The carrying handle of an equipment case, 7.1 kg when packed, is fixed to this wall, and a snatched lift pulls on it with 140 N; 600 are made a year. Measured from the middle of the case's width and from its front face, the case is 400 mm wide, aluminium edge angles 1.2 mm thick cover the wall's ends, its front edge seats at 63 mm in a rim channel 4.2 mm wide, and its rear edge meets the back panel at 229.8 mm. The 3 mm rivets stand at ±104 and ±117 mm, 160 mm back, for the handle, whose end caps reach from 85 to 125 mm either side, with 9 mm washers inside; at ±118, ±142 and ±174 mm, 71.5 mm back, for rim and latches; and at 0 and ±174 mm, 209 mm back, for the edge fittings.

The neighbours give the outline: 397.6 mm between the angles and 166.8 mm from rim to back panel. Plywood 4 mm thick enters the 4.2 mm channel with room for glue.

The handle decides whether 4 mm is enough. Each end pulls with 70 N, 97 mm from one supported edge and 70 mm from the other, which bends the wall by 70 × 97 × 70 / 167 = 2,850 N mm. If only a 50 mm strip carried that, less its two rivet holes, the stress would be 24 MPa. Good plywood breaks above 40 along its face grain, and the neighbouring wood helps. Across the grain, three-ply this thin can break below 15, so the face grain must run from rim to back panel, not along the wall's length.

Pull-through is no danger. At worst the strap pulls at its cap's inner end and the cap prises on its outer end, so the inner rivet takes 70 × 40 / 21 = 133 N. On a 9 mm washer that presses the wood with 2.4 MPa, which good plywood bears.

All thirteen holes are 3.2 mm, drilled in the same set-up that routes the outline, so handle, latches and rim line up at riveting. Paint seals the wood.

CAD program (CadQuery, mm):

```python
"""Body top wall."""

import cadquery as cq

CASE_W, CASE_D, LID_D = 400, 235, 60
PANEL_T = 4
ALU_T = 1.2
RIM_WEB = 3
RIVET_HOLE = 3.2
RIVET_IN = 26
RIM_RIVET = 11.5
FITTING_X = 130
FITTING_PITCH = 24
CARRY_Y = 160
CARRY_RIVETS = (104, 117)
SIDES = (1, -1)


def pair(x, y):
    return [(x, y), (-x, y)]


SKIN = ALU_T + PANEL_T
BODY_WALL = (LID_D + RIM_WEB, CASE_D - SKIN)
LONG_WALL = CASE_W - 2 * ALU_T
FITTING_RIVETS = [side * FITTING_X + k * FITTING_PITCH / 2 for side in SIDES for k in SIDES]
LONG_RIM_RIVETS = [*FITTING_RIVETS, *(side * (CASE_W / 2 - RIVET_IN) for side in SIDES)]
CARRY_HOLES = [p for x in CARRY_RIVETS for p in pair(x, CARRY_Y)]


def panel(width, y0, y1, holes):
    return (
        cq.Workplane("XY")
        .box(width, y1 - y0, PANEL_T, centered=(True, False, False))
        .translate((0, y0, 0))
        .pushPoints(holes)
        .circle(RIVET_HOLE / 2)
        .cutBlind(PANEL_T)
    )


edge_y, rim_y = CASE_D - RIVET_IN, LID_D + RIM_RIVET
holes = [*pair(CASE_W / 2 - RIVET_IN, edge_y), (0, edge_y), *((x, rim_y) for x in LONG_RIM_RIVETS), *CARRY_HOLES]

result = panel(LONG_WALL, *BODY_WALL, holes)
```
